- Job: holds one end region of a cross shaft under the chassis of an indoor delivery robot. A wheel-carrying rocker swings on the shaft just outside it.
- Datum: chassis underside, at the shaft's position; y runs rearward.
- Shaft: 16 mm, across the robot, axis 18 mm below the datum. It must neither turn nor slide.
- Chassis: 5 mm steel plate with 6.6 mm holes at y = ±24 and a 6.05 mm locating hole at y = 14.
- The rocker's bush flange runs against the outer side face, 9 mm from the hole line. Total end play is 0.3 mm.
- Load: about 400 N upward from the shaft, doubled on bumps; up to 143 N fore and aft.
- Room: 35 mm below the chassis.
- Dry indoor floors. 400 a year.

The outer face sets the rocker's end play, so its place matters more than strength. I cut the block from 20 mm aluminium plate and face it to 18 mm; the plate's own thickness tolerance then drops out.

It is 64 mm long and 32 mm high. That leaves 10 mm above the 16 mm bore and 6 mm below. The lower 6 mm is tapped M5 for a set screw that holds the shaft. At 800 N the bore sees 800 / (16 × 18) = 2.8 MPa.

The load presses the block against the chassis, so two M6 threads, 16 mm deep, are enough. A 6 mm dowel at y = 14 fixes the position, since screws in 6.6 mm holes would let it shift. Dowel hole and bore are reamed in one jig, with 3 mm of metal between them. Both have 0.4 mm lead-ins.

CAD program (CadQuery, mm):

```python
"""Pivot bracket."""

import cadquery as cq

LEAD_IN = 0.4
CHASSIS_Z = 68
ARM_W = 18
PIVOT = (-105, 50)
PIVOT_D = 16
BRACKET, BRACKET_HOLES, BRACKET_THREAD, DOWEL_D, DOWEL_Y = (ARM_W, 64, 32), (0, 48), 16, 6, 14

BRACKET_BORE = PIVOT[1] - CHASSIS_Z


def make_pivot_bracket():
    """A block under the chassis, placed by a dowel; a set screw from below holds the pin."""
    top = cq.Workplane("XY")
    bore = cq.Workplane("YZ", origin=(0, 0, BRACKET_BORE)).circle(PIVOT_D / 2).extrude(BRACKET[0], both=True)
    x, y = BRACKET_HOLES[0] / 2, BRACKET_HOLES[1] / 2

    return (
        top.workplane(offset=-BRACKET[2])
        .box(*BRACKET, centered=(True, True, False))
        .cut(bore)
        .copyWorkplane(top)
        .pushPoints([(0, DOWEL_Y)])
        .hole(DOWEL_D)
        .edges("%CIRCLE")
        .chamfer(LEAD_IN)
        .edges("|X and <Z")
        .fillet(8)
        .copyWorkplane(top)
        .pushPoints([(-x, -y), (x, y)])
        .cboreHole(5, 6, BRACKET_THREAD, BRACKET_THREAD + 3)
        .copyWorkplane(cq.Workplane("XY", origin=(0, 0, BRACKET_BORE)))
        .pushPoints([(0, 0)])
        .hole(5, BRACKET[2])
    )


result = make_pivot_bracket()
```
